- Carries one cable drive. Two per machine, the second turned half round about an axis parallel to the cable; 120 a year.
- Datum: the cable's line, at the steel wall that the plate's front edge stands on. Figures: back / up.
- The inner face lies 12 mm beside the cable.
- Outside: NEMA 23 motor 80 / 32.2; encoder 27 / 16, pilot 20, three screws on radius 15; reel housing 147 / -44.6, shroud 96, flange 112 with three M4 screws on radius 52; small motor 147 / 35.4, pilot 13, screws 25 apart, 3 mm of belt adjustment, first drive only.
- Inside: lever pivots 7 and 100 / -12; spring block 53.5 / -35, screws 42 apart; guide posts 50 and 105 / 0.
- Room: 210 back, 115 up and down.
- A hand may push the reel housing sideways with 50 N.

Everything in the drive that touches the cable must line up, so one plate carries it all. It is 8 mm of 6061: laser cut, drilled and tapped in a jig, with pilots, slots and the front edge milled. That edge sets the plate square to the wall: 0.1 mm out over its 8 mm would put the reel 1.8 mm aside.

The body is 180 x 136 mm. A round lobe of 57 mm radius follows the reel housing, and leaves a rim of 9 mm round its 96.3 mm hole for three M4 screws. The small motor sits in slots with 3 mm of travel to tension its belt. Both plates have them, so one piece serves both drives.

The front edge is the weak place, held by two M4 screws 52 mm above and below the cable. The 50 N push makes 50 x 147 = 7,350 N mm, and the screws are only 4 mm from the plate's edge: 1,840 N, or 920 N each. An M4 is usually tightened to about 4 kN, so the joint stays shut.

CAD program (CadQuery, mm):

```python
"""Drive plate. x runs back, y up and z outward from the inner face; the brief's datum lies at x = 98, and the cable at z = -12."""

import math
import cadquery as cq

PITCH = {3: 0.5, 4: 0.7, 5: 0.8, 6: 1, 8: 1.25, 10: 1.5, 12: 1.75}
CLEAR = {3: 3.4, 4: 4.5, 5: 5.5, 6: 6.6, 8: 9, 10: 11, 12: 12.5}
SINK = 2.24  # ISO 10642 head, in diameters
POINT = math.tan(math.radians(31))  # length of a twist drill's point, in radii
NEMA23_PILOT, NEMA23_PITCH = 38.1, 47.14
BLOCK_H = 30
WEB_BACK = -BLOCK_H
CABLE_D = 0.9
SHIELD_L = 120
CRADLE_T = 8
CRADLE_Y = WEB_BACK + SHIELD_L
BELT_SLOT = 3
DRIVE_T = 8
DRIVE_FRONT, DRIVE_END, DRIVE_HALF, DRIVE_SCREWS = CRADLE_Y + CRADLE_T, 278, 68, (-52, 52)
ROLLER_D = 64
ROLLER_AT = (178, ROLLER_D / 2 + 0.2)  # the cable is pressed 0.25 into the tread
MEASURE_AT, ENCODER_SCREW_R = (125, 16), 15
LEVER_Y = -12
LEVER_ARM = 20
LEVERS = [(MEASURE_AT[0] - LEVER_ARM, 1), (ROLLER_AT[0] + LEVER_ARM, -1)]  # pivot, and the way that the lever points
SPRING_BLOCK_Y = -35
SPRING_BLOCK_PITCH = 42
SPRING_BLOCK_X = (MEASURE_AT[0] + ROLLER_AT[0]) / 2
GUIDE_POSTS = (148, 203)
REEL_D = 90
REEL_R = (REEL_D - CABLE_D) / 2
REEL_AT = (245, -REEL_R)
SHROUD_D = 96
REEL_HOUSING_D = 112
REEL_SCREW_R = 52
REEL_SCREWS_AT = (50, 170, 290)
RETRACT_CENTRES = 80
RETRACT_PITCH = 25
RETRACT_AT = (REEL_AT[0], REEL_AT[1] + RETRACT_CENTRES)
THRICE = (90, 210, 330)


def sin(degrees):
    return math.sin(math.radians(degrees))


def cos(degrees):
    return math.cos(math.radians(degrees))


def polar(r, degrees, centre=(0, 0)):
    return centre[0] + r * cos(degrees), centre[1] + r * sin(degrees)


def corners(width, height, centre=(0, 0)):
    return [(centre[0] + i * width / 2, centre[1] + j * height / 2) for i in (-1, 1) for j in (-1, 1)]


def tapped(at, d, depth):
    """A blind tapped hole along x, to be cut. Threads stand at their major diameter; the tap drill runs three pitches further."""
    r, core = d / 2, (d - PITCH[d]) / 2
    end = depth + 3 * PITCH[d]
    profile = [(-1, 0), (-1, r), (depth, r), (depth, core), (end, core), (end + core * POINT, 0)]
    return cq.Workplane("XY", origin=at).polyline(profile).close().revolve(360, (0, 0), (1, 0))


def span(size, middle=0):
    return middle - size / 2, middle + size / 2


ENCODER_SCREWS = [polar(ENCODER_SCREW_R, a, MEASURE_AT) for a in THRICE]
STEPPER_SCREWS = corners(NEMA23_PITCH, NEMA23_PITCH, ROLLER_AT)
RETRACT_SCREWS = [(x, RETRACT_AT[1]) for x in span(RETRACT_PITCH, RETRACT_AT[0])]
SPRING_BLOCK_SCREWS = [(x, SPRING_BLOCK_Y) for x in span(SPRING_BLOCK_PITCH, SPRING_BLOCK_X)]
REEL_SCREWS = [polar(REEL_SCREW_R, a, REEL_AT) for a in REEL_SCREWS_AT]
DRIVE_BORES = [(ROLLER_AT, NEMA23_PILOT + 0.1), (MEASURE_AT, 20.1)]
RETRACT_SLOT = 13.2

plate = (
    cq.Workplane("XY")
    .box(DRIVE_END - DRIVE_FRONT, 2 * DRIVE_HALF, DRIVE_T, centered=(False, True, False))
    .translate((DRIVE_FRONT, 0, 0))
    .edges("|Z and >X")
    .fillet(8)
    .union(cq.Workplane("XY").center(*REEL_AT).circle(REEL_HOUSING_D / 2 + 1).extrude(DRIVE_T))
    .faces(">Z")
    .workplane(origin=(0, 0, 0))
)
for at, d in (*DRIVE_BORES, (REEL_AT, SHROUD_D + 0.3)):
    plate = plate.pushPoints([at]).hole(d)

plate = (
    plate.pushPoints([RETRACT_AT])
    .slot2D(BELT_SLOT + RETRACT_SLOT, RETRACT_SLOT, 90)
    .cutThruAll()
    .pushPoints(RETRACT_SCREWS)
    .slot2D(BELT_SLOT + CLEAR[3], CLEAR[3], 90)
    .cutThruAll()
    .pushPoints([*STEPPER_SCREWS, *SPRING_BLOCK_SCREWS, *REEL_SCREWS, *[(x, LEVER_Y) for x, _ in LEVERS]])
    .hole(4)
    .pushPoints(ENCODER_SCREWS)
    .hole(CLEAR[3])
    .pushPoints([(x, 0) for x in GUIDE_POSTS])
    .cskHole(CLEAR[3], SINK * 3, 90)
)
for y in DRIVE_SCREWS:
    plate = plate.cut(tapped((DRIVE_FRONT, y, DRIVE_T / 2), 4, 10))

result = plate
```
